Design the top surface of the middle 850 mm of a flying-wing drone. The datum lies midway between its lift rotors, x forward and y left. The inside follows a pod with its nose at x = 443 and a half width of 100 mm at x = 80, blended into a wing of 12% thickness, swept 29 degrees, whose chord at y = ±425 runs from x = 75 to -274. It meets a lower skin along both edges and a tail cone at x = -315. A flush hatch spans y = ±68 from x = 322 to -90 and narrows to ±48 at x = -246, with 25 mm corners. At y = ±390, M4 cap screws with 7 mm heads enter from above at x = -175, -155, -25 and -5, and 5 mm pins stand up at x = -50 and -195. The screws hold the rotor booms; fin saddles sit on the pins and cover the screws. Inside, the skin is bonded to ribs at y = ±240, the booms' hardpoint webs at y = ±401 and a frame at x = -73. One rotor at full thrust twists the wing with 31 N m. It lives in sun and light rain; 60 are needed a year.

A large, doubly curved shell with no undercut suits vacuum forming, and 60 a year don't justify a dearer tool. I use ASA because it stands sunlight, 1 mm thick. Near the booms the closed wing encloses about 9,800 mm², so the twist gives 31,000 / (2 × 9,800 × 1) = 1.6 MPa of shear, which is little beside ASA's strength of about 40 MPa. But the flattest panel, about 160 by 180 mm between rib, web, frame and rear edge, buckles near 8.5 × 0.9 × 2,200 / 160² = 0.7 MPa, so the skin may wrinkle at full thrust. It then carries the twist as diagonal tension of about 2 × 1.6 = 3.2 MPa, which is still little.

The front and rear edges end in narrow lands for the bond to the lower skin, and are cut upright. The router also cuts every opening straight down. The hatch opening is 0.5 mm larger than the hatch all round. The eight screw holes are 8.2 mm, so the 7 mm heads pass through and bear on the structure below, not on the skin. The four pin holes are 5.5 mm, which leaves 0.25 mm a side for the error of a formed sheet. Behind x = -315 the middle is cut away for the tail cone.

The part in build123d (millimetres):

```python
"""Upper centre skin. x and y start at the datum between the rotors; z = 0 is the ground on which the drone stands."""

import math
from bisect import bisect
from functools import cache
from build123d import *

SKIN = 1.0
BOND = 0.08  # glue line
SEAM = 0.5  # gap round hatches and covers
TALL = 450  # a cut that passes through the whole airframe
UPPER = 1
BOOM_Y = 390
ROOT_Y = 425
LEADING_X, LEADING_SWEEP = 94, 29  # at the boom
THICKNESS = 0.12  # of the chord, inside the skins
WING = [  # y, trailing edge's x and z, incidence
    (0, -310, 244, 4), (60, -298, 245, 4), (100, -274, 248, 4), (145, -257, 250, 4), (200, -251, 251, 4), (280, -253, 251, 4),
    (360, -260, 251, 4), (425, -274, 251, 3.8), (624, -327, 257, 3.1), (823, -380, 263, 2.4), (1022, -433, 269, 1.7)]
POD = [  # x, height of the middle, half height, half width
    (-390, 225, 0, 0), (-362, 227, 32, 32), (-315, 233, 44, 45), (-250, 242, 55, 61), (-150, 255, 68, 82), (-50, 267, 77, 94),
    (80, 281, 83, 100), (200, 292, 83, 98), (300, 300, 74, 88), (375, 300, 57, 69), (420, 297, 35, 44), (443, 294, 0, 0)]
BLEND = 0.3  # fullness of the fillet between pod and wing
CENTRE_STATIONS = [0, 10, 20, 29, 37, 44, 50, 56, 62, 68, 74, 80, 85, 90, 94, 98, 102, 106, 111, 117, 125, 135, 148, 165, 186, 212, 244, 276, 308, 340, 370, 398, ROOT_Y]
CHORD_POINTS = 40
TAIL_X = -315
HATCH = [(322, 68), (-90, 68), (-246, 48)]  # half the outline
HATCH_RADIUS = 25
LONGERON_Y = 80
FIN_PIN_XS = (-50, -195)
FIN_PIN = (5, 20)
BOOM_SCREW_XS = (-175, -155, -25, -5)
ACCESS_D = 8.2


def between(rows, x):
    """The row at x, on curves that pass through the given rows and never overshoot them."""
    k = min(max(bisect([row[0] for row in rows], x) - 1, 0), len(rows) - 2)
    step = rows[k + 1][0] - rows[k][0]
    t, row = (x - rows[k][0]) / step, []
    for i in range(1, len(rows[0])):
        rates = [(rows[j + 1][i] - rows[j][i]) / (rows[j + 1][0] - rows[j][0]) for j in (max(k - 1, 0), k, min(k + 1, len(rows) - 2))]
        p, q = (2 * a * b / (a + b) * step if a * b > 0 else 0 for a, b in zip(rates, rates[1:]))
        a, b = rows[k][i], rows[k + 1][i]
        row.append(a + p * t if t < 0 else b + q * (t - 1) if t > 1 else (1 - t) ** 2 * ((1 + 2 * t) * a + t * p) + t * t * ((3 - 2 * t) * b + (t - 1) * q))
    return row


def spaced(start, end, count):
    """Places from start to end that crowd toward both ends."""
    return [start + (end - start) * (1 - math.cos(math.pi * k / count)) / 2 for k in range(count + 1)]


def foil(u):
    """Half thickness of a NACA four-digit section of thickness 1 at the share u of its chord."""
    return 5 * (0.2969 * math.sqrt(u) - 0.126 * u - 0.3516 * u ** 2 + 0.2843 * u ** 3 - 0.1036 * u ** 4)


@cache
def chord(y):
    """Leading and trailing edge's x, the trailing edge's z and the chord's slope."""
    tail, z, incidence = between(WING, abs(y))
    nose = LEADING_X - (math.hypot(y, 8) - BOOM_Y) * math.tan(math.radians(LEADING_SWEEP))
    return nose, tail, z, math.tan(math.radians(incidence))


POD_SQUARES = [(x, z, high ** 2, wide ** 2) for x, z, high, wide in POD]


def airframe(x, y):
    """Middle height and squared half depth of the room inside the skins; the square is negative outside the plan.
    The reflexed wing and the elliptical pod flow into each other by a soft maximum of their squares."""
    nose, tail, z, slope = chord(y)
    length = nose - tail
    u = (nose - x) / length
    if u < 0:
        wing = 2.2 * THICKNESS ** 2 * length * (nose - x) - (x - nose) ** 2 / 2
    elif u > 1:
        wing = -(tail - x) ** 2 / 2
    else:
        wing = (THICKNESS * length * foil(u) * (1 - 0.35 * u * u)) ** 2
    middle, high, wide = between(POD_SQUARES, x)
    pod = high - y * y * (high / wide if wide > 1 else 0.6)
    soft, larger = BLEND * max(high, 0) + 60, max(pod, wing)
    of_pod, of_wing = math.exp((pod - larger) / soft), math.exp((wing - larger) / soft)
    square = larger + soft * math.log(of_pod + of_wing)
    camber = (0.34 - 0.42 * min(max(u, 0), 1)) * math.sqrt(max(square, 0))
    return (of_pod * middle + of_wing * (z + slope * (x - tail) + camber)) / (of_pod + of_wing), square


def inner_z(x, y, side):
    """Height of the inside of the upper or lower skin."""
    middle, square = airframe(x, y)
    return middle + side * (math.sqrt(max(square, 0)) + BOND / 4)


def last_inside(inside, near, far):
    for _ in range(36):
        half = (near + far) / 2
        near, far = (half, far) if inside(half) else (near, half)
    return near


@cache
def inner_line(y, side):
    ends = [last_inside(lambda x: airframe(x, y)[1] > 1e-9, sum(chord(y)[:2]) / 2, far) for far in (POD[-1][0] + 20, WING[-1][1] - 60)]
    return [Vector(x, y, inner_z(x, y, side)) for x in spaced(*ends, CHORD_POINTS)]


@cache
def skin_line(y, side, out):
    """Points from the leading to the trailing edge at station y, on the surface that lies out beyond the skin's inside."""
    line, beside, other = inner_line(abs(y), side), inner_line(abs(y) + 0.2, side), inner_line(abs(y), -side)
    points = []
    for k, point in enumerate(line):
        along = line[min(k + 1, CHORD_POINTS)] - (line[k - 1] if k else other[1])
        normal = along.cross(beside[k] - point).normalized() * -side
        reach = out / (normal.X ** 2 + normal.Z ** 2)
        points.append(Vector(point.X + normal.X * reach, y, point.Z + normal.Z * reach))
    return points


def spline(points):
    return Edge.make_spline(points, [points[1] - points[0], points[-1] - points[-2]], parameters=list(range(len(points))), scale=False)


def lines(*points):
    return [Edge.make_line(a, b) for a, b in zip(points, points[1:])]


@cache
def skin(ys, side):
    """The upper or lower skin. Both its edges end in a narrow land, where the two skins are bonded, and are cut upright."""
    sections = []
    for y in ys:
        inner, outer, lands = skin_line(y, side, 0), list(skin_line(y, side, SKIN)), []
        for k, way in ((0, 1), (-1, -1)):
            lands.append(inner[k] + Vector(way * max(abs(outer[k].X - inner[k].X), 0.6), 0, 0))
            outer[k] = lands[-1] + Vector(0, 0, side * max(SKIN, 0.45 * abs(outer[k + way].Z - inner[k].Z) * (k == 0)))
        sections.append(Wire([spline(outer), *lines(outer[-1], lands[1], inner[-1]), spline(inner[::-1]), *lines(inner[0], lands[0], outer[0])]))
    return Solid.make_loft(sections)


def block(x0, x1, y0, y1, z0, z1):
    return Solid.make_box(abs(x1 - x0), abs(y1 - y0), abs(z1 - z0), Plane((min(x0, x1), min(y0, y1), min(z0, z1))))


CENTRE_SPAN = tuple([-y for y in CENTRE_STATIONS[:0:-1]] + CENTRE_STATIONS)


def hatch_outline(grow=0):
    with BuildSketch() as outline:
        Polygon(*HATCH, *[(x, -y) for x, y in HATCH[::-1]], align=None)
        fillet(outline.vertices(), HATCH_RADIUS)
        if grow:
            offset(amount=grow)
    return outline.sketch


def each_side(places):
    return [(x, side * y) for x, y in places for side in (1, -1)]


def upper_openings():
    with BuildSketch() as openings:
        add(hatch_outline(SEAM))
        with Locations(*each_side((x, BOOM_Y) for x in BOOM_SCREW_XS)):
            Circle(ACCESS_D / 2)  # for the boom screws, under the fin saddles
        with Locations(*each_side((x, BOOM_Y) for x in FIN_PIN_XS)):
            Circle(FIN_PIN[0] / 2 + 0.25)
    return openings.sketch


side = UPPER
openings = upper_openings()

with BuildPart() as shell:
    add(skin(CENTRE_SPAN, side))
    add(block(TAIL_X - 100, TAIL_X, -LONGERON_Y, LONGERON_Y, 0, TALL), mode=Mode.SUBTRACT)
    extrude(openings, TALL, dir=(0, 0, 1), mode=Mode.SUBTRACT)

result = shell.part
```
